A vertical lift axis for a wafer robot, 200 a year, needs a foot that ties its pieces to the tool's deck, where six M8 threads lie at x ±77.5 and y 34, -57 and -119 mm from the ball screw's axis (x sideways, y to the front). On top stand the column (140 mm wide, y -46 to 22.5; M5 threads at ±60, 10.5 and ±63, -39, and 4 x 12 mm pins 6 mm deep at ±25, -34), two 16 mm gussets at x ±30 (M5 at y -66 and -112), a stop bar (M5 at ±10, 30) and the screw's lower bearing block (M5 at ±20, ±11), which must shift 0.25 mm for centring. A jammed arm can press down or pull up with 1.26 kN, 245 mm in front of the axis; two fitters carry it in and level it.

The whole axis stands on this one plate, 171 x 185 x 10 mm, milled from aluminium 6061-T6. It weighs about 0.8 kg; in steel the fitters would carry 1.6 kg more.

Fourteen M5 screws come up from below. Their counterbores are 5.5 mm deep, which keeps the 5 mm heads off the deck and leaves 4.5 mm of plate under them. The 5.5 mm holes also give the bearing block its 0.25 mm each way. The two dowel holes stop 2.5 mm short of the underside, so a pin cannot drop out.

The plate reaches 135 mm behind the screw. An arm pulling up tips it about that edge: 1.26 kN x 380 mm = 479 N·m. The front pair of M8 screws, 169 mm ahead, would hold it alone with 1.42 kN each. The 10 mm anchor holes leave 1 mm round the M8 screws. Six M6 threads take levelling screws, four behind the column and two in front of it, at ±64, 30. The rear four alone would raise only the back, and an axis that leans forward could not be set upright. The front two clear the column by 4.5 mm and the M8 screws' 16 mm washers by 3 mm. Standing on its levelling screws, the plate tips about the rear ones, 113 mm behind the axis, and the front M8 pair then holds 1.26 kN x 358 mm / 147 mm = 3.07 kN, or 1.53 kN each. An arm pressing down tips it about the front ones, and the rear M8 pair holds less: 1.26 kN x 215 mm / 149 mm = 1.82 kN, or 0.91 kN each. Unbolted, the whole axis tips over at less than 10 degrees, so one fitter must hold it until the M8 screws are in. These go in loose before the levelling and are tightened after it, so that the axis cannot fall over while it is levelled. A yellow label, 20 x 60 mm, on the plate beside each gusset tells the fitters: "Tips over. Hold until all six M8 screws are in, then level."

The model, in OpenSCAD:

```openscad
// Base plate.

$fn = 96;
eps = 0.01;

// Each point and its mirror image in x.
function both(points) = [for (p = points, side = [-1, 1]) [side * p.x, p.y]];

CLEARANCE = 5.5;  // M5
COUNTERBORE = 9.5;
DOWEL_D = 4;
DOWEL_L = 12;
DOWEL_IN = 6;
BASE_W = 171;
BASE_BACK = -135;
BASE_FRONT = 50;
BASE_T = 10;
BASE_R = 8;
ANCHORS = both([[77.5, 34], [77.5, -57], [77.5, -119]]);
ANCHOR_D = 10;  // for M8, put in loose before levelling
JACKS = both([[66, -63], [66, -113], [64, 30]]);  // M6, for levelling; the last pair raises the front
JACK_D = 6;
GUSSET_X = 30;
GUSSET_FOOT_YS = [-66, -112];
GUSSET_FEET = both([for (y = GUSSET_FOOT_YS) [GUSSET_X, y]]);
BASE_SCREWS = both([[60, 10.5], [63, -39]]);
COLUMN_DOWELS = both([[25, -34]]);  // to the base
SUNK = 5.5;  // depth of a counterbore
SEAT_Y = 17;
BLOCK_H = 13;
PLATE_BACK = SEAT_Y + BLOCK_H;
SUPPORT_SCREWS = both([[20, -11], [20, 11]]);  // from below; tightened with the nut run down, which centres the block
BAR_SCREWS = both([[10, PLATE_BACK]]);
UNDER_SCREWS = concat(BASE_SCREWS, BAR_SCREWS, GUSSET_FEET, SUPPORT_SCREWS);

module at(points) {
    for (p = points) translate(p) children();
}

module plate() {
    linear_extrude(BASE_T)
        offset(r = BASE_R) offset(delta = -BASE_R)
            translate([-BASE_W / 2, BASE_BACK])
                square([BASE_W, BASE_FRONT - BASE_BACK]);
}

// A hole through the plate.
module drill(d) {
    translate([0, 0, -eps]) cylinder(d = d, h = BASE_T + 2 * eps);
}

// A screw hole, counterbored from below.
module counterbore() {
    drill(CLEARANCE);
    translate([0, 0, -eps]) cylinder(d = COUNTERBORE, h = SUNK + eps);
}

// Blind reamed hole from the top, with chip room under the reamer.
module ream(d, depth) {
    translate([0, 0, BASE_T - depth]) cylinder(d = d, h = depth + eps);
    translate([0, 0, BASE_T - depth - 1]) cylinder(d = d - 0.2, h = depth + 1);
}

difference() {
    plate();
    at(ANCHORS) drill(ANCHOR_D);
    at(JACKS) drill(JACK_D);
    at(UNDER_SCREWS) counterbore();
    at(COLUMN_DOWELS) ream(DOWEL_D, DOWEL_L - DOWEL_IN + 0.5);
}
```
